A clear acrylic cap on an underwater vehicle's mast has an air-filled chamber for antenna, strobe and switches. This part is the chamber's floor and carries those units. The sea reaches its underside, at 20 bar.

Datum: chamber centre, x forward.

- Chamber opening: 88 × 28 mm, corner radius 6 mm.
- Below it the cap has a round-ended pocket, 162 × 33 mm overall, centred at x = -22. The floor seats against the step between the two and must seal there for good.
- Pocket depth: 32 mm.
- Units on the floor, with their length along x: antenna 30 × 26 mm at x = 8; strobe 10 × 18 mm at -22; switches 6 × 20 mm at -36 and 27.
- One 5 mm cable enters from below and must be sealed in.
- 20 a year.

The sea pushes this floor up against its step, so it works as a plate across the chamber's 28 mm width. At 12 mm thick the bending stress is 0.75 × 2 × 28² / 12² = 8 MPa, low enough for acrylic under long load. At 6 mm it would be four times as much.

Acrylic is also what the cap is made of, so both can be cemented and move alike with temperature. The outline is laser-cut from cast sheet, 161.7 × 32.7 mm with round ends, which leaves 0.15 mm for cement all round. Laser cutting leaves stress in the edges, and cement could craze them, so the piece is annealed first.

The cable passes a 10 mm hole at x = 36, between the forward switch and the chamber's end. There the end step supports the plate, and the hole weakens it least. Potting fills the 2.5 mm round the cable over the full 12 mm. The units are glued on, so no other hole breaks the barrier.

CAD program (FreeCAD, mm):

```python
"""Beacon deck."""

import FreeCAD as App
import Part
from FreeCAD import Vector

BEACON_AT = 84  # chamber's centre, forward of the aft edge of the shell that carries the mast
BEACON_DECK_AT, BEACON_DECK_L, BEACON_DECK_W = 62, 162, 33  # this floor's centre from the same edge, and its pocket's length and width
BEACON_DECK_T, BEACON_LEAD, POTTING_D = 12, 36, 10  # 8 MPa at 20 bar


def beacon_deck_outline():
    x = BEACON_DECK_AT - BEACON_AT
    r = (BEACON_DECK_W - 0.3) / 2
    end = (BEACON_DECK_L - 0.3) / 2
    x1, x2 = x - end + r, x + end - r  # centres of the round ends
    edges = [
        Part.LineSegment(Vector(x1, -r, 0), Vector(x2, -r, 0)).toShape(),
        Part.Arc(Vector(x2, -r, 0), Vector(x + end, 0, 0), Vector(x2, r, 0)).toShape(),
        Part.LineSegment(Vector(x2, r, 0), Vector(x1, r, 0)).toShape(),
        Part.Arc(Vector(x1, r, 0), Vector(x - end, 0, 0), Vector(x1, -r, 0)).toShape(),
    ]
    return Part.Face(Part.Wire(edges))


deck = beacon_deck_outline().extrude(Vector(0, 0, BEACON_DECK_T))
# the lead is potted in here
deck = deck.cut(Part.makeCylinder(POTTING_D / 2, BEACON_DECK_T + 2, Vector(BEACON_LEAD, 0, -1)))

result = deck
Part.show(result)
```
